Floor of a six-legged walking robot. Datum: plate centre, x left, y rearward, mm.

- Six hip servos stand on it, shafts at (±91, 0) facing sideways and (±59, ±122) facing out at 45°. Each takes four M2 screws, 12.5 and 27.5 inboard of its shaft, 7.5 either side. A 20 mm disc turns round the shaft at plate level; the leg needs everything outboard.
- M2.5 screws: posts 33.5 inboard of each shaft; panels (±15, ±107), (±49, ±48), (±49, ±78); battery cover (±40, 12), (±40, 74).
- Covers screw on from below at (±31, −22), (±31, −2.5), (±31, 88.5).
- A 61 × 64 battery at (0, 43) drops out downward. Two fingers reach its plug near (0, −10).
- Two stacked leads, 5 wide, are tied down 26 inboard of each shaft and 15.5 aside: toward the middle leg, or rearward on middle legs.
- A stalled leg loads each servo seat with 75 N in plane and 1 N·m of twist.

600 yearly.

Everything here lies in one plane, so I laser-cut it flat from 2 mm 5052-H32 and fold nothing. An M2×6 screw then keeps 4 mm of thread in the servo. Four screws share the 75 N, 19 N each, and the twist adds 24 N to each: at most 43 N, or about 11 MPa on the hole edges.

A lobe runs out under each servo and ends in an 11.5 mm radius round the shaft, 1.5 mm clear of the turning disc. The battery hatch is 65 × 68 mm, 2 mm larger than the pack on each side. A 50 × 50 mm well in front of it admits the fingers, and a 24 × 14 mm notch behind admits another, so that the pack can be gripped front and rear and drawn down.

At each tie point a slot and a notch in the plate's edge leave a 5 mm web, as wide as the leads, so a cable tie wraps both. The covers' six holes are 4.2 mm for clinch nuts, since nobody can hold a loose nut inside the closed body.

CAD program (CadQuery, mm):

```python
"""Bottom plate."""

import math
import cadquery as cq

PLATE_T = 2
CORNER_R = 1
M2_HOLE, M25_HOLE, CLINCH_HOLE = 2.4, 2.9, 4.2
CORNER_HIP, MIDDLE_HIP, SPLAY = (59, 122), 91, 45
TAIL = 30.5
HORN_ROOM = 11.5
REAR_HOLES = [(x, y) for x in (-12.5, -27.5) for y in (-7.5, 7.5)]
PLATE_W, PLATE_L, LOBE_W, LOBE_END = 110, 226, 21, 8
GUSSET = [(55, 37), (78, 10.5)]
PANEL_PROUD = 2
SIDE_PANEL_Y = 63
PANEL_HOLES, PANEL_HOLE_IN = 30, 8
POST_BACK = 33.5
BAY_Y = 43
BAY_SCREWS = (80, 62)
PACK = (61, 64, 17.5)
PACK_GAP = 2
HATCH = (PACK[0] + 2 * PACK_GAP, PACK[1] + 2 * PACK_GAP)
WELL = (50, 50)  # in front of the hatch: with its cover off, two fingers pull the pack's plug, and the lead goes out with the pack
WELL_SCREW_Y = -22
FINGER_NOTCH = (24, 14)  # behind the hatch
DOOR_SCREWS = (62, 91)
LEAD_W = 5  # across a sleeved bus lead; a bare one is 4.5
TIE_POINT = (-26, 15.5)  # from each hip: where a leg's two leads, one on the other, are tied to the bottom plate
TIE_SLOT, TIE_NOTCH = (3.5, 2), 15  # the tie comes up through a slot and goes down through a notch in the plate's edge


def both_sides(half):
    """The half of an outline at x >= 0, completed by its mirror image."""
    return [*half, *[(-x, y) for x, y in reversed(half) if x]]


def grid(width, length):
    return [(x * width / 2, y * length / 2) for y in (-1, 1) for x in (-1, 1)]


LEGS = {"left front": (CORNER_HIP[0], -CORNER_HIP[1], -SPLAY), "left middle": (MIDDLE_HIP, 0, 0),
        "left rear": (*CORNER_HIP, SPLAY), "right front": (-CORNER_HIP[0], -CORNER_HIP[1], 180 + SPLAY),
        "right middle": (-MIDDLE_HIP, 0, 180), "right rear": (-CORNER_HIP[0], CORNER_HIP[1], 180 - SPLAY)}
HIPS = [cq.Location((x, y, 0), (0, 0, way)) for x, y, way in LEGS.values()]
PANELS = [cq.Location((0, side * (PLATE_L / 2 + PANEL_PROUD), 0), (0, 0, 90 + side * 90)) for side in (-1, 1)] + [
    cq.Location((x, y, 0), (0, 0, math.copysign(90, x))) for x, y in grid(PLATE_W + 2 * PANEL_PROUD, 2 * SIDE_PANEL_Y)]
PANEL_SCREWS = [panel * cq.Location((side * PANEL_HOLES / 2, PANEL_HOLE_IN, 0)) for panel in PANELS for side in (-1, 1)]
POSTS = [hip * cq.Location((-POST_BACK, 0, 0)) for hip in HIPS]
WELL_SCREWS = [(side * DOOR_SCREWS[0] / 2, WELL_SCREW_Y) for side in (-1, 1)]
FEED = dict(zip(LEGS, ("left", "left", "right", "right", "right", "left")))


def flank(leg):
    return 1 if FEED[leg] == "left" else -1


def beside_leads(leg, hip, along=0, outward=0):
    """A place on the plate, measured from a leg's tie point: along its leads, and away from its servo."""
    return hip * cq.Location((TIE_POINT[0] + along, flank(leg) * (TIE_POINT[1] + outward), 0))


def clear_of_horns(edge):
    at = edge.Center()
    return all(math.dist((at.x, at.y), (x, y)) > HORN_ROOM + 2 for x, y, _ in LEGS.values())


def plate_blank():
    """The plate's outline: a lobe under the tail of each hip servo, and the holes for panels and posts."""
    gussets = (
        cq.Workplane("XY")
        .polyline(both_sides([(x, -y) for x, y in GUSSET] + GUSSET[::-1]))
        .close()
        .extrude(PLATE_T)
    )
    lobes = (
        cq.Workplane("XY")
        .pushPoints([hip * cq.Location((-(TAIL + LOBE_END) / 2, 0, 0)) for hip in HIPS])
        .rect(TAIL - LOBE_END, LOBE_W)
        .extrude(PLATE_T)
    )
    horns = cq.Workplane("XY").pushPoints(HIPS).circle(HORN_ROOM).extrude(PLATE_T)
    return (
        cq.Workplane("XY")
        .rect(PLATE_W, PLATE_L)
        .extrude(PLATE_T)
        .union(gussets)
        .union(lobes)
        .cut(horns)
        .edges("|Z")
        .filter(clear_of_horns)
        .fillet(4 * CORNER_R)
        .pushPoints(PANEL_SCREWS + POSTS)
        .circle(M25_HOLE / 2)
        .cutBlind(PLATE_T)
    )


hatch_front, hatch_back = BAY_Y - HATCH[1] / 2, BAY_Y + HATCH[1] / 2
hatch = (
    cq.Workplane("XY")
    .polyline(both_sides([
        (WELL[0] / 2, hatch_front - WELL[1]),
        (WELL[0] / 2, hatch_front),
        (HATCH[0] / 2, hatch_front),
        (HATCH[0] / 2, hatch_back),
        (FINGER_NOTCH[0] / 2, hatch_back),
        (FINGER_NOTCH[0] / 2, hatch_back + FINGER_NOTCH[1]),
    ]))
    .close()
    .extrude(PLATE_T)
    .edges("|Z")
    .fillet(2 * CORNER_R)
)

tie_slots = (
    cq.Workplane("XY")
    .pushPoints([beside_leads(leg, hip, 0, -(LEAD_W + TIE_SLOT[1]) / 2) for leg, hip in zip(LEGS, HIPS)])
    .rect(*TIE_SLOT)
    .extrude(PLATE_T)
    .edges("|Z")
    .fillet(CORNER_R / 2)
)
tie_notches = (
    cq.Workplane("XY")
    .pushPoints([beside_leads(leg, hip, (TIE_NOTCH - TIE_SLOT[0]) / 2, (LEAD_W + TIE_NOTCH) / 2) for leg, hip in zip(LEGS, HIPS)])
    .rect(TIE_NOTCH, TIE_NOTCH)
    .extrude(PLATE_T)
    .edges("|Z")
    .fillet(CORNER_R / 2)
)

plate = (
    plate_blank()
    .cut(hatch)
    .cut(tie_slots)
    .cut(tie_notches)
    .pushPoints([(x, BAY_Y + y) for x, y in grid(*DOOR_SCREWS)] + WELL_SCREWS)
    .circle(CLINCH_HOLE / 2)
    .cutBlind(PLATE_T)
    .pushPoints([hip * cq.Location((x, y, 0)) for hip in HIPS for x, y in REAR_HOLES])
    .circle(M2_HOLE / 2)
    .cutBlind(PLATE_T)
    .pushPoints([(x, BAY_Y + y) for x, y in grid(*BAY_SCREWS)])
    .circle(M25_HOLE / 2)
    .cutBlind(PLATE_T)
)

result = plate
```
